Guests hold their room card against a ring at the robot's waist. Please design that ring as the front of the card reader; 50 a year.

It goes in a 50 mm round hole in the torso, a painted 3 mm nylon shell. Take the hole's centre on the outer face as datum. The face there is nearly straight from bottom to top, leaning about 5 degrees forward, and curves sideways at a radius of about 128 mm. The reader is a round board 48 mm across and 1.6 mm thick, with two holes 41 mm apart on a level line. Its parts stand 3.4 mm high on the side away from the guest. The board's front should lie 12.5 mm behind the datum, and the radio field must pass.

The ring should be easy to find by eye and fingertip, up to 70 mm across and 5 mm proud, and show no screws. Cards will knock it all day.

The radio field rules out metal, and the back has to follow a curved shell, so I print it in PA12 by laser sintering, then fill and paint it. Fifty a year wouldn't pay for a mould.

The front is a 63 mm disc, 1.5 mm proud and curved like the torso, before and behind. At the sides the shell falls away by nearly 4 mm, and the disc falls with it, so no gap opens. A rounded bead, 4.4 mm wide and 2.2 mm high, runs near the rim and follows the curve. It marks the place for eye and finger, and takes the knocks of a card held flat. A card's level edge can still strike the middle of the front, which stands 1.1 mm ahead of the bead's crest at the sides (3.3 - 2.2 mm).

A flat front would be simpler, but too proud at the sides. The bead's crest would stand 3.7 mm in front of the datum, where the shell has fallen back 3.3 mm, so the crest would be 7 mm over it, 2 mm past the limit. On the curved front the crest stands 3.7 mm over the shell all round.

A 49.6 mm spigot centres the cover in the hole, and adhesive holds it. The board closes the spigot's back end, on two thread-forming screws in 1.7 mm pilot holes, 41 mm apart and hidden inside. A 32 mm recess leaves only 2.5 mm of plastic in front of the reader's middle. At the recess's sides, where the front has fallen back 1 mm, it leaves 1.5 mm.

The model, in build123d:

```python
"""Reader cover. The ring at the waist.

The origin is the middle of the disc's curved front, 1.5 mm in front of the datum. z points out at the guest, y up the shell.
"""

import math
from bisect import bisect
from functools import cache
from itertools import accumulate
from build123d import *

BOND = 0.1
TORSO_ROWS = [
    (766, 138, -164, 125, -12, 0, 0), (817, 142, -168, 130, -11, 0, 0), (863, 147, -172, 133, -10, 0.03, 0.05),
    (919, 152, -174, 135, -9, 0.05, 0.12), (965, 159, -176, 138, -8, 0.1, 0.2), (1016, 173, -181, 143, -7, 0.15, 0.28),
    (1067, 187, -183, 148, -6, 0.15, 0.32), (1118, 207, -177, 153, -6, 0.03, 0.27), (1151, 231, -169, 155, -6, -0.22, 0.05),
    (1175, 255, -159, 154, -6, -0.42, -0.18), (1192, 263, -149, 148, -6, -0.48, -0.33), (1207, 253, -139, 136, -6, -0.46, -0.36),
    (1223, 224, -128, 124, -6, -0.38, -0.33), (1246, 179, -110, 107, -7, -0.25, -0.26), (1272, 134, -94, 90, -9, -0.2, -0.22),
    (1288, 94, -75, 71, -10, -0.1, -0.1), (1295, 61, -51, 46, -10, 0, 0)]
TORSO_RELIEF = [
    (-1, 0, 1264, 37, 41, 46, -6, 1),  # throat
    (1, 0, 1266, 28, 26, 34, -8, 1),  # nape
    (-1, 140, 1180, 85, 16, 34, 7, 1),  # ridge from the shoulder's tip across the chest
    (-1, 82, 1021, 61, 82, 37, 9, 1)]  # chest
RING_PROUD, RING_Z, RING_D, RING_BEAD = 1.5, 821.0, 63.0, 2.2
RING_HOLE, RING_DEPTH, READER_SCREW_X = 50.0, 14.0, 20.5
BEAD_R, BEAD_ROUND = RING_D / 2 - RING_BEAD - 0.3, 1.5


def faired(rows, spans):
    """A cubic spline through each column of the rows, which lie spans apart; it is run through from 0 to 1."""
    knots = [0, *accumulate(spans)]
    rates = [[(v - u) / h for u, v in zip(a, b)] for a, b, h in zip(rows, rows[1:], spans)]
    slopes = [*rates, rates[-1]]
    for _ in range(30):
        for k in range(1, len(spans)):
            g, h = spans[k - 1], spans[k]
            slopes[k] = [(3 * (p * h + q * g) - h * a - g * b) / (2 * (g + h)) for p, q, a, b in zip(rates[k - 1], rates[k], slopes[k - 1], slopes[k + 1])]

    def row(s):
        k = min(max(bisect(knots, s * knots[-1]) - 1, 0), len(spans) - 1)
        h = spans[k]
        t = (s * knots[-1] - knots[k]) / h
        return [(1 - t) ** 2 * ((1 + 2 * t) * a + t * h * p) + t * t * ((3 - 2 * t) * b + (t - 1) * h * q)
                for a, b, p, q in zip(rows[k], rows[k + 1], slopes[k], slopes[k + 1])]
    return row


def upright_skin(rows, relief=()):
    """The surface through level rows: s runs up it, turn runs round it from the front."""
    row = faired(rows, [math.dist(a[:4], b[:4]) for a, b in zip(rows, rows[1:])])

    def point(s, turn):
        z, half, front, back, widest, full_front, full_back = row(s)
        ahead, across = math.cos(turn), math.sin(turn)
        share = 0.5 + ahead * (3 - ahead ** 2) / 4
        depth = share * (widest - front) * (1 + full_front * across ** 2) + (1 - share) * (back - widest) * (1 + full_back * across ** 2)
        x, y = half * across, widest - ahead * depth
        for side, x0, z0, wide, above, below, rise, crisp in relief:
            swell = sum(math.exp(-math.hypot((x - at) / wide, (z - z0) / (above if z > z0 else below)) ** (2 * crisp)) for at in {x0, -x0})
            y += side * rise * swell * max(-side * ahead, 0) ** 2
        return Vector(x, y, z)
    return point


TORSO_SKIN = upright_skin(TORSO_ROWS, TORSO_RELIEF)


def outward(skin, s, turn, step=1e-4):
    return (skin(s, turn + step) - skin(s, turn - step)).cross(skin(s + step, turn) - skin(s - step, turn)).normalized()


def lofted(skin, inset, rings, around, crowd=0.0, bunch=1.0, seam=180):
    """The solid that lies inset within a skin. Crowd and bunch draw the sections' points together at the front and at the start."""
    sections = []
    for k in range(rings + 1):
        s = (k / rings) ** bunch
        turns = [u - crowd * math.sin(u) for u in (math.radians(seam + 360 * (j + 0.5) / around) for j in range(around))]
        points = [skin(s, turn) - outward(skin, s, turn) * inset for turn in turns]
        if k in (0, rings):
            axis = (skin(s, 0) - skin(s, math.pi)).cross(skin(s, math.pi / 2) - skin(s, -math.pi / 2)).normalized()
            level = sum(p.dot(axis) for p in points) / around
            points = [p + axis * (level - p.dot(axis)) for p in points]
        way = ((points[1] - points[-1]) * 8 - points[2] + points[-2]) / 12
        sections.append(Wire([Edge.make_spline([*points, points[0]], [way, way], parameters=list(range(around + 1)), scale=False)]))
    return Solid.make_loft(sections)


def spot(skin, z, x=0.0, back=True, bearing=None):
    """The plane that touches an upright skin at height z, at x or at a bearing from the front."""
    low, high = 0.0, 1.0
    for _ in range(30):
        s = (low + high) / 2
        low, high = (s, high) if skin(s, 0).Z < z else (low, s)
    turn = math.asin(x / skin(s, math.pi / 2).X) if bearing is None else math.radians(bearing)
    turn = math.pi - turn if back and bearing is None else turn
    normal = outward(skin, s, turn)
    return Plane(skin(s, turn), x_dir=Vector(0, 0, 1).cross(normal), z_dir=normal)


RING_PLANE = spot(TORSO_SKIN, RING_Z, back=False).offset(RING_PROUD)


@cache
def torso_loft(inset=0.0):
    return lofted(TORSO_SKIN, inset, 60, 56)


def torso_ahead(distance):
    """The torso in the ring's coordinates, moved out at the guest."""
    return Pos(0, 0, distance) * RING_PLANE.location.inverse() * torso_loft()


with BuildPart() as bead:
    Cylinder(BEAD_R + RING_BEAD, 2 * RING_DEPTH)
    Cylinder(BEAD_R - RING_BEAD, 2 * RING_DEPTH, mode=Mode.SUBTRACT)
    add(torso_ahead(RING_PROUD + RING_BEAD), mode=Mode.INTERSECT)  # its crest follows the shell
    fillet(bead.faces().sort_by(Axis.Z)[-1].edges(), BEAD_ROUND)

with BuildPart() as spigot:
    Cylinder(RING_HOLE / 2 - 2 * BOND, 2 * RING_DEPTH)
    add(torso_ahead(RING_PROUD / 2), mode=Mode.INTERSECT)  # it ends within the disc

with BuildPart() as cover:
    Cylinder(RING_D / 2, 24)
    add(torso_ahead(RING_PROUD), mode=Mode.INTERSECT)  # the front follows the shell
    add(bead.part)
    add(torso_ahead(BOND), mode=Mode.SUBTRACT)
    add(spigot.part)
    with Locations((0, 0, -RING_DEPTH)):
        Hole(16, RING_DEPTH - 2.5)
        with Locations((-READER_SCREW_X, 0), (READER_SCREW_X, 0)):
            Hole(0.85, 6)

result = cover.part
```
